A rocker in a dough divider swings through 24 degrees, 45 times a minute, on a fixed pin. Please design the pin.

It is held in a cast-iron frame 40 mm thick, in a reamed 25 mm hole. Take the frame's front face as datum. The rocker is 20 mm thick and its rear face stands 51 mm in front of the datum. It has a bronze bush of 30 mm bore, as long as the rocker is thick. A washer 48 mm across and 4 mm thick, with an M10 × 20 bolt, closes the free end.

A gear turns between frame and rocker; keep within 35 mm of the pin's axis there. If the mechanism jams in mid-stroke, the rocker loads the pin with 10 kN across its axis. Running loads are much lower but reverse at every swing. The place is oily, dusty with flour, and hard to reach. Yearly need: 100.

The rocker overhangs the frame, so bending decides. 10 kN at 61 mm, the middle of the rocker, gives 610 N m at the frame's face. On the 25 mm end that is about 400 MPa. 42CrMo4, quenched and tempered, yields at roughly 650 MPa in this size and bears it; plain structural steel would not.

The pin is turned from bar. The rear end is 25.05 mm in diameter and 38 mm long, for a press fit in the frame. Next comes a 45 mm collar, 50.7 mm long. It seats against the frame, sets the rocker's distance and stays clear of the gear.

The journal is 29.95 mm in diameter and 20.6 mm long, so the rocker has 0.3 mm of play on each side when the washer is tight. The end is tapped M10, 22 mm deep.

The corner between press fit and collar is sharp, and is the place to watch for fatigue.

The model, in CadQuery:

```python
"""Rocker pin."""

import cadquery as cq

PITCH = {4: 0.7, 5: 0.8, 6: 1, 8: 1.25, 10: 1.5, 12: 1.75, 16: 2, 20: 2.5}
FIT = 0.05
PRESS = 0.05
END_PLAY = 0.3
YC = 250
PAD_Y = 110
FRAME_Y = YC + PAD_Y
FRAME_T = 40
PINION_D = 30
PIN_D = 25
ROCKER_T = 20
ROCKER_Y = 309


def tapped(body, d, depth):
    body = body.faces(">Z").workplane().hole(d, depth)
    return body.faces(">Z").workplane().hole(d - PITCH[d], depth + 3 * PITCH[d])


reach = FRAME_Y - ROCKER_Y
pin = (
    cq.Workplane("XY", origin=(0, 0, -FRAME_T + 2))
    .circle((PIN_D + PRESS) / 2)
    .extrude(FRAME_T - 2)
    .faces(">Z")
    .workplane()
    .circle(45 / 2)
    .extrude(reach - END_PLAY)
    .faces(">Z")
    .workplane()
    .circle((PINION_D - FIT) / 2)
    .extrude(ROCKER_T + 2 * END_PLAY)
    .faces("<Z or >Z")
    .edges()
    .chamfer(1)
)

result = tapped(pin, 10, 22)
```
